Each arm of our quadcopter needs a foot that also cushions the arm's end in a crash. 4,800 a year.

Datum: on the floor under the motor's axis, x outward along the arm, mm. The arm is a 5 mm metal plate with its underside at z = 9. Half its outline runs (27, 0), (21, 6), (12.5, 9.3), (9.5, 11.7), (3.5, 11.7), (0.5, 10.5), (−2.5, 11.7), (−9.5, 11.7), with radii 1.5, 14, 3, 3, 3, 4, 3, 4; it necks to 10.5 wide at x = −17 and carries on inward. The motor covers the top from z = 14. Its four M3 screws come up from below on a 19 mm circle, on the diagonals, with heads 5.7 across. They must stay tight, and the motor must be held even with the foot off. A hard landing puts 40 N on one foot.

The foot has to absorb blows, so it is TPU, and 4,800 a year suits a mould.

It is a boot: 1.6 mm walls round the arm's end up to z = 14, and a smaller sole that widens to the full outline at z = 7. At its floor the seat is 0.04 mm small a side, so the boot grips when pushed fully on; 1° of draft leaves it 0.05 mm clear a side at the top. The arm leaves through a mouth in the heel whose sides lean 4°, so that the mould's halves can shut along them.

Two of the motor screws, on one diagonal, pass through open pockets and bear on bare metal, so the motor stays put without the foot. The other two hold the foot through a 1.5 mm floor. Its 4.12 mm holes grip 4.2 mm steel bushes, which carry the screw force past the soft material. A cross-shaped hollow above a 3.5 mm sole thins the middle for moulding and lets the foot give. It widens in the toe and heel, which a plain cross would leave solid, over 6 mm thick beside 1.6 mm walls, so that they would cool slowly and sink. About 3 mm is left between the hollow and the outside, and about 4.5 mm at the thickest spots, beside the screw pockets. Screw pockets have 1° of draft. The sole is as large as the arm's end, which leaves at least 1.6 mm round each pocket at the floor. If it were 3 mm narrower all round, all four would break out through its side, up to 2 mm above the floor, and leave thin edges that can tear.

The model, in build123d:

```python
"""Foot. A boot round the arm's end, held by two of the motor's four screws. The origin is on the floor under the motor."""

import math
from build123d import *

ARM_Z, ARM_T, ARM_W = 9, 5, 10.5
MOTOR_Z = ARM_Z + ARM_T
ARM_TIP = [(27, 0, 1.5), (21, 6, 14), (12.5, 9.3, 3), (9.5, 11.7, 3), (3.5, 11.7, 3), (0.5, 10.5, 4), (-2.5, 11.7, 3), (-9.5, 11.7, 4)]
ARM_NECK = -17
FOOT_WALL, FOOT_KNEE, FOOT_HEEL, FOOT_POCKET = 1.6, 7, -15, 6.4
DRAFT = 1
MOUTH_W, MOUTH_LEAN = 11.8, 4  # the heel's opening for the arm; the mould's halves shut along its leaning sides
# The hollow runs between the screw pockets and widens beyond them, about 3 mm from the outside
FOOT_CORE = [(24.8, 0, 1.2), (20, 4.6, 4), (12, 7.6, 1.2), (10.5, 2, 1), (2.5, 2, 1), (2, 7, 1), (2.6, 9.2, 1),
             (-2.6, 9.2, 1), (-2, 7, 1), (-2.5, 2, 1), (-10.5, 2, 1), (-11.7, 7.2, 0.8), (-13.4, 6, 0.8)]
SOFT_GRIP, SOFT_FLOOR = 0.04, 1.5  # the seat's floor and the bush holes are this much too small a side, so that they cling; the foot is this thick under the two screws that hold it
BUSH_D = 4.2
MOTOR_PCD = 19
UP = (Align.CENTER, Align.CENTER, Align.MIN)
CUT = Mode.SUBTRACT


def rounded(corners, grow=0.0):
    """A face through corners (x, y, radius), its edges moved outward by grow."""
    points = [Vector(x, y) for x, y, _ in corners]
    sense = math.copysign(1, sum(a.cross(b).Z for a, b in zip(points, points[1:] + points[:1])))
    bends = []
    for k, (p, (_, _, r)) in enumerate(zip(points, corners)):
        a, b = (p - points[k - 1]).normalized(), (points[(k + 1) % len(points)] - p).normalized()
        turn = math.atan2(a.cross(b).Z, a.dot(b))
        if abs(turn) < 1e-6:
            continue
        right = Vector((a + b).Y, -(a + b).X).normalized()
        p += right * (sense * grow / math.cos(turn / 2))
        r = r and max(r + grow * sense * math.copysign(1, turn), 0.3)
        back, inset = r * abs(math.tan(turn / 2)), math.copysign(r / math.cos(turn / 2) - r, turn)
        bends.append((p - a * back, p - right * inset, p + b * back))
    edges = []
    for bend, following in zip(bends, bends[1:] + bends[:1]):
        if (bend[0] - bend[2]).length > 1e-6:
            edges.append(Edge.make_three_point_arc(*bend))
        edges.append(Edge.make_line(bend[2], following[0]))
    face = Face(Wire(edges))
    return face if face.normal_at().Z > 0 else -face


def flipped(corners, sx=-1, sy=1):
    return [(sx * x, sy * y, r) for x, y, r in corners]


def about_x(half):
    return half + flipped([c for c in half[::-1] if c[1]], 1, -1)


def pair(at):
    return [(-at[0], at[1]), at]


def four(at):
    return pair((at[0], -at[1])) + pair(at)


MOTOR_HOLES = four((MOTOR_PCD / 2 * math.cos(math.pi / 4),) * 2)
CLAMP_HOLES, FOOT_HOLES = MOTOR_HOLES[::3], MOTOR_HOLES[1:3]  # one diagonal's heads bear on the bare arm, the other's hold the foot


def taper(height, angle=DRAFT):
    return height * math.tan(math.radians(angle))


def foot_hollows(reach=5):
    """The arm's seat, its mouth, which runs out past the heel by reach, and a cross-shaped pocket under it."""
    seat = about_x(ARM_TIP + [(ARM_NECK, ARM_W / 2, 6), (ARM_NECK - 5, ARM_W / 2, 0)])
    core = about_x(FOOT_CORE)
    with BuildPart() as hollows:
        loft([Pos(0, 0, ARM_Z) * rounded(seat, -SOFT_GRIP), Pos(0, 0, MOTOR_Z + 1) * rounded(seat, taper(ARM_T + 1) - SOFT_GRIP)], ruled=True)
        loft([Pos(0, 0, FOOT_KNEE / 2) * rounded(core, -0.3), Pos(0, 0, ARM_Z) * rounded(core)], ruled=True)
        with BuildSketch(Plane.YZ.offset(FOOT_HEEL)), Locations((0, ARM_Z)):
            Trapezoid(MOUTH_W + 2 * taper(ARM_T + 1, MOUTH_LEAN), ARM_T + 1, 90 + MOUTH_LEAN, align=(Align.CENTER, Align.MIN))
        extrude(amount=-FOOT_WALL - reach)
    return hollows.part


rim, grow, lip = about_x(ARM_TIP + [(FOOT_HEEL, 7, 0.5)]), FOOT_WALL, taper(MOTOR_Z - FOOT_KNEE)
with BuildPart() as foot:
    # The sole is as large as the arm's end, so that the screw pockets stay inside it
    loft([rounded(rim), Pos(0, 0, FOOT_KNEE) * rounded(rim, grow), Pos(lip, 0, MOTOR_Z) * rounded(rim, grow + lip)], ruled=True)
    add(foot_hollows(), mode=CUT)
    with Locations(*CLAMP_HOLES):
        Cone(FOOT_POCKET / 2 + taper(ARM_Z), FOOT_POCKET / 2, ARM_Z, align=UP, mode=CUT)
    with Locations(*FOOT_HOLES):
        Cone(FOOT_POCKET / 2 + taper(ARM_Z), FOOT_POCKET / 2, ARM_Z - SOFT_FLOOR, align=UP, mode=CUT)
        Cylinder(BUSH_D / 2 - SOFT_GRIP, ARM_Z + 1, align=UP, mode=CUT)

result = foot.part
```
